A water cannon must carry its maker's data, flow and pressure where the crew can read them for the life of the machine.

- Place: the top of a level, painted aluminium pipe, 86 mm outside, running across the robot.
- Two lugs on the pipe leave 88 mm between their faces.
- A 27 mm boss points straight rearward from the pipe, 27 mm from the left lug. Keep more than 25 degrees away from its axis.
- It is read from above and behind.
- The pipe holds water at 8 bar, so its wall must not be drilled.
- Spray, smoke, heat and scrubbing.
- 100 a year.

Drilling is ruled out, so the plate is glued, and it must lie close to the pipe over its whole area. I laser-cut it from 304 sheet and roll it to the pipe's 43 mm radius. At 0.5 mm it takes that curve easily and has no thick edge to catch a hose. Stainless steel needs no paint that could burn or scrub off. A blank plate would tell the crew nothing, so before it is rolled, the laser also engraves its outer face, 0.1 mm deep: that outlasts scrubbing, and leaves 0.4 mm of steel under the letters. The flow, 40 L/s, and the pressure, 8 bar, each have a line 6 mm high; the maker's name, type, serial number and year fill three lines of 3 mm. With 2 mm between lines, the text takes 29 mm of the plate's 38 round the pipe. The foot of each line points rearward, to the reader. The serial number differs on every plate, so the text goes to the laser as a file for each one, and the model leaves the face plain.

It is 64 mm long, which leaves 12 mm to each lug when it is centred. Round the pipe it covers 50 degrees, or about 38 mm. Set from 10 degrees ahead of the top to 40 behind, it faces a reader above and behind the robot, and ends 50 degrees short of the boss's axis.

The model, in CadQuery:

```python
"""Rating plate, rolled to the top of the pipe.

Its front edge lies on the y axis, x points rearward, and the pipe's axis runs 43 mm below the origin.
On the pipe the plate is turned 10 degrees forward about that axis.
Its text is engraved 0.1 mm deep in the outer face before rolling, with its foot toward +x; it differs on every plate and isn't modelled.
"""

import cadquery as cq

PIPE_D = 86
RATING_L = 64
RATING_T = 0.5
RATING_ARC = 50

result = (
    cq.Workplane("YZ")
    .center(0, -PIPE_D / 2)
    .moveTo(0, PIPE_D / 2 + RATING_T / 2)
    .rect(RATING_L, RATING_T)
    .revolve(RATING_ARC, (0, 0, 0), (1, 0, 0))
)
```
